Task: the body of the right-hand gate leaf, used at the front and the rear of the substation. 80 a year.

Sizes are from the middle of the door frame's face, on the ground. The frame is 2440 wide and 2120 high.

- Hinge axis: x = 1215, 10 mm in front of the frame. Barrels 20 mm thick sit at heights 322 and 1842, at the front also at 1082, each with an 8 mm wide welding face toward the leaf.
- The left leaf ends at x = -5. A strip 40 mm wide, welded to the front of the right leaf, covers the seam.
- Foam on posts and sill, 20 mm wide, is pressed to a gap of 4 mm; on the sill it lies 26 to 46 mm up. On the lintel, 2104 to 2116 mm up, it reaches 36 mm forward, and the shut leaf must squeeze it to 35 mm.
- A 16 mm lock spindle passes at x = 205, height 1082.
- Three ribs, 16 mm deep, go behind the front leaf.

Open in a gust of 18 m/s, the front leaf catches 600 N; its stay, hooked on at x = 985 near the foot, pulls with 4 kN. Outdoors, IP23.

A single sheet folded into a shallow pan gives skin, sealing edges and hinge faces in one piece. It is 2 mm S235, laser-cut and bent on the brake, since 80 a year would not pay for a press tool.

The pan is 1200 wide and 2117 high. It leaves 10 mm to the other leaf and 10 mm to the hinge axis. Its lower edge is 35 mm above the ground, in the middle of the sill's foam.

All four rims are 33 mm deep. With the skin where the head seal needs it, the edges at the hinge side and the foot then stop 4 mm from the frame and press into the foam. The side rim gives the hinges a flat to be welded to, and the ribs fit inside. The rims also stiffen the edges against wind and the stay's pull.

At the hinges of the front leaf the side rim alone is too weak. Of the stay's 4 kN, 600 x 610 / 230 = 1.6 kN holds the leaf against the gust, and 3.7 kN presses it along its width onto the hinges. The lowest takes about 3.5 kN, 26 mm from the middle of the skin: 91 N m. Some 170 mm of rim shares this, and 2 mm S235 folds at 0.235 N m per mm, so at 40 N m. A gusset of 4 mm S235, 150 long and 27 deep, is therefore welded to rim and skin behind the middle of each hinge's weld; 91 N m gives 187 MPa in it. Its corner is cut off by 8 mm to clear the fold, and it stays clear of the foam and, by 3 mm, of the nearest rib. The rear leaf has no stay but gets the gussets too, so that one body serves both.

At each corner a 9 mm square is left out, so that the folds, which take up 8 mm, do not run into each other. The spindle gets a 17 mm hole.

The bare leaf weighs 2.72 m² x 15.7 + 0.4 for the gussets = 43 kg; 3 mm sheet would add 21 kg to the hinges. Twist in a gust is to be tested.

CAD program (build123d, mm):

```python
"""Right leaf. x = 0 is its own middle, 605 from the frame's; y = 0 is the skin's outer face, 37 in front of the frame, and y runs toward the frame. Heights are from the ground."""

import math
from build123d import *

SHEET, LONG_FOLD_R = 2, 6  # thickness, and the inside radius of the leaf's folds
FRAME_H = 2120
BASE_H = 80
LINTEL_H = 40
FLOOR_T = 4
FLOOR_Z = BASE_H + FLOOR_T
BAY_H = 2490
LEAF_W = 1200
LEAF_D = 33
LEAF_Z = 35
LEAF_TOP = {FRAME_H: FRAME_H + 32, BAY_H: BAY_H - 25}
LEAF_X = LEAF_W / 2 + 5
LOCK_X = 205
SPINDLE_D = 16
HINGE_PITCH, HINGE_WELD = 760, 60  # the middle hinge is at the lock's height; each is welded on over this length, upward from its height
GUSSET_L, GUSSET_D, GUSSET_T, GUSSET_CUT = 150, 27, 4, 8  # behind each hinge, for 91 N m from the stay
LOUVRE_W = 1000
LOUVRE_H = 680
CUT = Mode.SUBTRACT
AXES = {"x": (Plane.YZ, Vector(1, 0, 0)), "y": (Plane.XZ, Vector(0, 1, 0)), "z": (Plane.XY, Vector(0, 0, 1))}


def about(size, middle=0):
    return middle - size / 2, middle + size / 2


def grid(us, vs):
    return [(u, v) for u in us for v in vs]


def slab(sketch, axis, span, mode=Mode.ADD):
    """Extrudes a sketch, drawn on the other two axes, over a span of this one."""
    plane, way = AXES[axis]
    extrude(Pos(way * min(span)) * plane.location * sketch, abs(span[1] - span[0]), dir=way, mode=mode)


def boss(d, axis, span, spots=((0, 0),), mode=Mode.ADD):
    with BuildSketch() as discs:
        with Locations(*spots):
            Circle(d / 2)
    slab(discs.sketch, axis, span, mode)


def drill(d, axis, span, spots=((0, 0),)):
    boss(d, axis, span, spots, CUT)


def oblong(w, h, r=0, spots=((0, 0),)):
    with BuildSketch() as shape:
        with Locations(*spots):
            if 2 * r >= min(w, h):
                SlotOverall(max(w, h), min(w, h), rotation=90 * (h > w))
            elif r:
                RectangleRounded(w, h, r)
            else:
                Rectangle(w, h)
    return shape.sketch


def folded(points, t, r=None):
    """The section of a strip of thickness t whose middle runs through points, bent to an inside radius r."""
    path, middle = [Vector(*p) for p in points], (r or t) + t / 2
    ways = [(b - a).normalized() for a, b in zip(path, path[1:])]
    lefts = [Vector(-w.Y, w.X) for w in ways]
    with BuildSketch() as section:
        with BuildLine():
            for off in about(t):
                last = path[0] + lefts[0] * off
                for k, corner in enumerate(path[1:-1]):
                    turn = math.atan2(ways[k].cross(ways[k + 1]).Z, ways[k].dot(ways[k + 1]))
                    radius = math.copysign(middle, turn)
                    centre = corner - ways[k] * radius * math.tan(turn / 2) + lefts[k] * radius
                    arc = [centre + n * (off - radius) for n in (lefts[k], (lefts[k] + lefts[k + 1]).normalized(), lefts[k + 1])]
                    Line(last, arc[0])
                    ThreePointArc(*arc)
                    last = arc[2]
                Line(last, path[-1] + lefts[-1] * off)
            for k in (0, -1):
                Line(path[k] - lefts[k] * t / 2, path[k] + lefts[k] * t / 2)
        make_face()
    return section.sketch


def channel(span, depth, t=SHEET, turned=False, r=None):
    """A folded channel: its back covers span on the first axis and its legs reach depth on the second, or the other way round."""
    a, b, back = min(span) + t / 2, max(span) - t / 2, math.copysign(t / 2, depth)
    points = [(a, depth), (a, back), (b, back), (b, depth)]
    return folded([p[::-1] for p in points] if turned else points, t, r)


def pan(xs, zs, depth, r=SHEET):
    """A sheet with its outer face on y = 0 and four rims folded to y = depth, the corners relieved."""
    relief = r + SHEET + 1
    slab(channel(xs, depth, r=r), "z", (zs[0] + relief, zs[1] - relief))
    slab(channel(zs, depth, turned=True, r=r), "x", (xs[0] + relief, xs[1] - relief))


def lock_height(top):
    return (FLOOR_Z + top - LINTEL_H) / 2


def hinge_gusset(z):
    """Ties the rim at the hinge side to the skin. Its corner is cut off to clear the fold."""
    rim, back = LEAF_W / 2 - SHEET, SHEET + GUSSET_D
    with BuildSketch() as plate:
        Polygon((rim - GUSSET_L, SHEET), (rim - GUSSET_CUT, SHEET), (rim, SHEET + GUSSET_CUT), (rim, back), (rim - GUSSET_L, back), align=None)
    slab(plate.sketch, "z", about(GUSSET_T, z))


top = FRAME_H
lock = True
louvres = ()

with BuildPart() as leaf:
    pan(about(LEAF_W), (LEAF_Z, LEAF_TOP[top]), LEAF_D, LONG_FOLD_R)
    if lock:
        drill(SPINDLE_D + 1, "y", (0, SHEET), [(LOCK_X - LEAF_X, lock_height(top))])
    for k in (-1, 0, 1):
        hinge_gusset(lock_height(top) + k * HINGE_PITCH + HINGE_WELD / 2)
    if louvres:
        slab(oblong(LOUVRE_W + 1, LOUVRE_H + 1, 0, grid([0], louvres)), "y", (0, SHEET), CUT)

result = leaf.part
```
